This hub joins a bought wheel to a plain 25 mm axle on a skid-steered vehicle that works in wet greenhouses. Measured outward from the outer bearing's collar, which the hub must rest against, the rim's mounting face lies at 69 mm and the axle ends at 73 mm, with an M10 end bolt and a 35 mm washer; an 8 x 7 x 40 key lies from 25 to 65 mm and stands 3 mm proud. The rim has a 4 mm disc with a 45 mm centre hole and four 11 mm holes on a 76 mm circle, inside a barrel of 146 mm; the hub passes up to 180 N m when one wheel alone is blocked, and 240 are needed a year.

Torque goes from key to rim, and the hub must be kept between the bearing's collar and the end washer. I turn the hub from C45 bar and zinc-plate it against the wet.

A 42 mm sleeve reaches back to the bearing's collar, so no spacer is needed. The hub ends flush with the axle at 73 mm, which lets the washer bear on both.

The flange is 100 mm across and 14 mm thick, tapped through for four M10, so the wheel comes off without loose nuts. A 44.9 mm spigot, 4 mm long, centres the rim's 45 mm hole.

The keyway is broached from end to end, 3.3 mm deep. At 180 N m the key pushes with 180 / 0.0125 = 14.4 kN. Over the 32 mm straight length and 3 mm height that is 150 MPa, which C45 bears.

The part in build123d (millimetres):

```python
"""Wheel hub. z runs outward along the axle from the vehicle's middle; the outer bearing's collar ends at z = 326."""

import math
from functools import cache
from typing import NamedTuple
from build123d import *

LEAD = 0.5  # lead-in chamfer
CORE = {2: 1.6, 2.5: 2.05, 3: 2.5, 4: 3.3, 5: 4.2, 6: 5, 8: 6.8, 10: 8.5, 12: 10.2}
DOWN = (0, 0, -1)
ON_BASE = (Align.CENTER, Align.CENTER, Align.MIN)
TRACK = 790
AXLE_D = 25
KEY = (8, 7, 4)
HUB_X = 326
HUB_D = 100
HUB_PCD = 76
RIM_T = 4


class Drilled(NamedTuple):
    """A hole: its mouth, its direction and its steps."""

    at: tuple
    along: tuple
    d: float
    depth: float
    through: bool = False
    tap: float = 0
    thread: float = 0
    bore: float = 0
    bore_depth: float = 0
    sink: float = 0
    ream: bool = False
    point: float = 0.18  # the drill's, in diameters


def tapped_through(m, depth):
    return dict(d=CORE[m], depth=depth, through=True, tap=m, thread=depth)


def polar(r, angle):
    return r * math.cos(math.radians(angle)), r * math.sin(math.radians(angle))


def bolt_circle(kind, pcd, count, z, along, start=0):
    return [Drilled((*polar(pcd / 2, start + 360 * k / count), z), along, **kind) for k in range(count)]


def mouth(hole, depth=0):
    return Location(Plane(Vector(hole.at) + Vector(hole.along) * depth, z_dir=-Vector(hole.along)))


def broken(corners):
    """The points of an outline whose corners are (x, y), or (x, y, chamfer)."""
    points = []
    for before, here, after in zip([corners[-1], *corners], corners, [*corners[1:], corners[0]]):
        if len(here) == 2:
            points.append(tuple(here))
            continue
        for other in (before, after):
            share = here[2] / math.dist(here[:2], other[:2])
            points.append((here[0] + (other[0] - here[0]) * share, here[1] + (other[1] - here[1]) * share))
    return points


def outline(corners, plane=Plane.XY):
    return plane * Face(Wire.make_polygon(broken(corners)))


def half_section(corners):
    """A face to revolve about z, from corners (r, z)."""
    return outline(corners, Plane.XZ)


def drill(*patterns):
    """Takes the holes out of the part that is being built."""
    tools = []
    for h in (hole for pattern in patterns for hole in pattern):
        r = (h.tap or h.d) / 2
        if h.bore:
            side = [(h.bore / 2, 0.5), (h.bore / 2, -h.bore_depth), (r, -h.bore_depth)]
        elif h.sink:
            side = [(h.sink / 2 + 0.5, 0.5), (r, r - h.sink / 2)]
        else:
            side = [(r, 0.5)]
        if h.through:
            side += [(r, -h.depth - 0.2), (0, -h.depth - 0.2)]
        else:
            side += [(r, -h.thread), (h.d / 2, -h.thread)] * bool(h.tap) + [(h.d / 2, -h.depth), (0, -h.depth - h.point * h.d)]
        tools.append(Solid.revolve(half_section([(0, 0.5), *side]), 360, Axis.Z).moved(mouth(h)))
    add(tools, mode=Mode.SUBTRACT)


def rod(d, z0, z1, mode=Mode.ADD, at=(0, 0)):
    """Adds a cylinder along z to the part that is being built, or takes it out."""
    with Locations((*at, min(z0, z1))):
        Cylinder(d / 2, abs(z1 - z0), align=ON_BASE, mode=mode)


def block(x0, x1, y0, y1, z0, z1, mode=Mode.ADD):
    with Locations(((x0 + x1) / 2, (y0 + y1) / 2, (z0 + z1) / 2)):
        Box(abs(x1 - x0), abs(y1 - y0), abs(z1 - z0), mode=mode)


KEY_TOP = AXLE_D / 2 - KEY[2] + KEY[1]


def keyed_bore(z0, z1, d=AXLE_D, width=KEY[0], top=KEY_TOP + 0.3):
    rod(d, z0, z1, Mode.SUBTRACT)
    block(-top, 0, -width / 2, width / 2, z0, z1, Mode.SUBTRACT)


def hub_section():
    face = TRACK / 2
    return [(AXLE_D / 2, HUB_X, LEAD), (21, HUB_X, 1), (21, face - 14), (HUB_D / 2, face - 14, 1), (HUB_D / 2, face, 1), (22.45, face), (22.45, face + RIM_T, LEAD), (AXLE_D / 2, face + RIM_T, LEAD)]


def hub_threads():
    return bolt_circle(tapped_through(10, 14), HUB_PCD, 4, TRACK / 2, DOWN, 45)


@cache
def make_wheel_hub():
    with BuildPart() as hub:
        revolve(half_section(hub_section()), Axis.Z)
        keyed_bore(HUB_X, TRACK / 2 + RIM_T)
        drill(hub_threads())
    return hub.part


result = make_wheel_hub()
```
